We need a rear cover for a robot joint's driver electronics, fifteen a year, that lets two cable plugs be pushed in from opposite sides and unlatched with a finger. Heights count from its seat, where a 40.9 mm boss stands 3 mm high: the 40 mm board's outer face is at 4.6 mm, and on it two sockets, 11 mm wide and 8.4 mm deep, open outward at 90 and 270°, 19.5 mm from the axis, with latch housings 5.2 mm wide that reach 10.94 mm. Four M2.5 threads on a 48 mm circle at 30, 150, 210 and 330° begin 5.5 mm below the seat, and the only load is a tug on a cable.

A round cup suits the lathe, so it is turned from aluminium bar, 53 mm across and 12 mm high, and then milled. Its 41 mm cavity fits over the boss and centres the cap.

The cavity is 10.5 mm deep, less than the latch housings need. Rather than raise the whole roof, I mill a relief 0.8 mm deep over each housing. That clears it by 0.36 mm and leaves 0.7 mm of the 1.5 mm roof. A relief of 0.6 mm would clear it by only 0.16 mm: a 1.6 mm board may come 10% thick, which takes up the whole 0.16 mm, and with any further error in socket or cap the roof would land on the housings before the cap seats. At 0.8 mm such a board still leaves 0.2 mm for those errors.

Windows 13 mm wide go through the wall for the plugs. Above them the rim is cut away to the same width, so a fingertip reaches the latch.

The screws sit in open notches 5 mm wide, for 4.5 mm heads, on 5 mm of metal. Between notch and cavity 1 mm of wall remains. An M2.5 x 16 screw then has 5.5 mm of thread in the case.

The model, in build123d:

```python
"""Small cap. Its seat lies at z = -74, and its height runs from there toward -z."""

import cmath
import math
from types import SimpleNamespace as Size
from build123d import *

CAP_FLARE = 35
BAND_BACK = -74
CAP_SEAT = -79
CAP_CEILING = -84.5
CAP_BACK = -85
CAP_CROWN = -86
CAP_ANGLES, CROWN_RECESS, CAP_SEAM = (30, 150, 210, 330), (15, 0.3), (2, 0.2)  # the screws; the recess's and the seams' diameter and depth
WINDOW_W, WINDOW_R = 13, 3
SOCKET = (8.4, 11, 4.4)
LATCH_ROOF = -85.3
OVAL_AT = 20
OVAL_PITCH = 20
PORT_D = 10
SMALL = Size(name="Small", hub=33, hub_pcd=24, hub_hollow=16, hub_slot=5, dowel_r=7.2, m=2.5, link_m=3, nose=48, flange=54, nose_pcd=46.5, scallops=18,
             case=52, tail=53.5, band=54, cap=53, cap_pcd=48, room=41, ring=(30, 41), gear=38, gear_bore=34, gear_pcd=28, sun=6.8,
             stator=43, rotor=25, collar=58, collar_back=-28.5, pad_in=27.5, pad_out=33, pad_w=36, tube_at=-31.5, clip_at=(18, -21.5),
             grams=dict(stator=52, rotor=24, ring=21, gear=52, carrier=44, sun=1.2), rated=6, peak=13)
LARGE = Size(name="Large", hub=53, hub_pcd=40, hub_hollow=30, hub_slot=6, dowel_r=12, m=3, link_m=4, nose=70, flange=80, nose_pcd=68.5, scallops=24,
             case=76, tail=78, band=78, cap=78, cap_pcd=72, room=64, ring=(50, 61), gear=58, gear_bore=52, gear_pcd=44, sun=10.4,
             stator=66, rotor=42, collar=88, collar_back=-66, tube_at=-40,
             grams=dict(stator=125, rotor=55, ring=32, gear=120, carrier=105, sun=5), rated=18, peak=36)
CLEAR = {2: 2.2, 2.5: 2.9, 3: 3.4, 4: 4.5, 5: 5.5, 6: 6.6}
CUT = Mode.SUBTRACT


def polar(r, angle):
    return r * math.cos(math.radians(angle)), r * math.sin(math.radians(angle))


def circle_of(pcd, count, start=0):
    return [polar(pcd / 2, start + 360 * k / count) for k in range(count)]


def xy(point):
    return point.real, point.imag


def drum(d, a, b, mode=Mode.ADD):
    """A cylinder from z = a to b at each current location."""
    with Locations((0, 0, (a + b) / 2)):
        Cylinder(d / 2, abs(b - a), mode=mode)


def hole(d, a, b):
    drum(d, a, b, CUT)


def block(x0, x1, y0, y1, z0, z1, mode=Mode.ADD):
    with Locations(((x0 + x1) / 2, (y0 + y1) / 2, (z0 + z1) / 2)):
        Box(abs(x1 - x0), abs(y1 - y0), abs(z1 - z0), mode=mode)


def outline(*points):
    with BuildSketch() as s:
        with BuildLine():
            Polyline(*points, close=True)
        make_face()
    return s.sketch


def link(a, ra, b, rb):
    """Two circles and the web between their tangents."""
    way = (b - a) / abs(b - a)
    lean = math.acos((ra - rb) / abs(b - a))
    left, right = way * cmath.rect(1, lean), way * cmath.rect(1, -lean)
    with BuildSketch() as s:
        with BuildLine():
            ThreePointArc(xy(a + ra * left), xy(a - ra * way), xy(a + ra * right))
            Line(xy(a + ra * right), xy(b + rb * right))
            ThreePointArc(xy(b + rb * right), xy(b + rb * way), xy(b + rb * left))
            Line(xy(b + rb * left), xy(a + ra * left))
        make_face()
    return s.sketch


def layer(sketch, z0, z1, mode=Mode.ADD):
    extrude(Pos(0, 0, min(z0, z1)) * sketch, amount=abs(z1 - z0), dir=(0, 0, 1), mode=mode)


def chamfered(profile):
    """A turned profile, (diameter, z) or (diameter, z, chamfer), as corners (radius, z)."""
    corners, out = [complex(p[0] / 2, p[1]) for p in profile], []
    for k, (p, here) in enumerate(zip(profile, corners)):
        sides = (corners[k - 1], corners[(k + 1) % len(corners)])
        out += [xy(here + (other - here) / abs(other - here) * p[2]) for other in sides] if len(p) > 2 else [xy(here)]
    return out


def turned(profile, mode=Mode.ADD):
    revolve(Plane.XZ * outline(*chamfered(profile)), Axis.Z, mode=mode)


def rim_slots(points, width, z0, z1, flare=0):
    """Notches that run outward from each point; each flank opens by the flare's angle."""
    for x, y in points:
        layer(link(complex(x, y), width / 2, complex(x, y) * 1.6, width / 2 + 0.6 * math.hypot(x, y) * math.sin(math.radians(flare))), z0, z1, CUT)


def cap_screws(s, turn=0):
    return [polar(s.cap_pcd / 2, angle + turn) for angle in CAP_ANGLES]


def board_d(s):
    return s.room - 1


def cap_profile(s):
    crown, (recess, deep) = CAP_CROWN - (s is LARGE), CROWN_RECESS
    return [(s.room, BAND_BACK, 0.3), (s.cap, BAND_BACK), (s.cap, CAP_BACK + 3), (s.cap - 3, CAP_BACK), (s.room + 2, CAP_BACK), (s.room + 2, crown, 0.5),
            (recess, crown), (recess, crown + deep), (0, crown + deep), (0, CAP_CEILING), (s.room, CAP_CEILING)]


OVAL_SCREWS, OVAL_SEAT = [(OVAL_AT, y * OVAL_PITCH / 2) for y in (-1, 1)], CAP_CROWN - 1


def latch_notch():
    with BuildSketch() as s:
        RectangleRounded(WINDOW_W, 2 * WINDOW_W, WINDOW_R)
    return s.sketch


def latch_relief(s):
    """How far from the axis the centres of the two round ends lie, of the relief over a socket's latch housing."""
    return socket_mouth(s) - SOCKET[0] + 0.5, s.cap / 2


def cap_seams(s):
    return circle_of(s.cap + CAP_SEAM[0] - 2 * CAP_SEAM[1], 2)


def socket_mouth(s):
    return board_d(s) / 2 - 0.5


s = SMALL

with BuildPart() as p:
    turned(cap_profile(s))
    rim_slots(cap_screws(s), s.hub_slot, OVAL_SEAT, CAP_SEAT, CAP_FLARE)
    with Locations(*cap_screws(s)):
        hole(CLEAR[s.m], BAND_BACK, CAP_SEAT)
    block(-WINDOW_W / 2, WINDOW_W / 2, -s.cap, s.cap, CAP_CEILING, BAND_BACK, CUT)
    for side in (-1, 1):  # a finger reaches each plug's latch
        layer(Pos(0, side * (s.room / 2 + WINDOW_W)) * latch_notch(), OVAL_SEAT, CAP_CEILING, CUT)
        inner, outer = (side * 1j * r for r in latch_relief(s))
        layer(link(inner, WINDOW_R, outer, WINDOW_R), LATCH_ROOF, CAP_CEILING, CUT)
    with Locations(*cap_seams(s)):
        hole(CAP_SEAM[0], BAND_BACK, CAP_BACK)
    if s is LARGE:
        with Locations(*OVAL_SCREWS):
            hole(2.5, OVAL_SEAT, CAP_CEILING)
        with Locations((OVAL_AT, 0)):
            hole(PORT_D, OVAL_SEAT, CAP_CEILING)

result = p.part
```
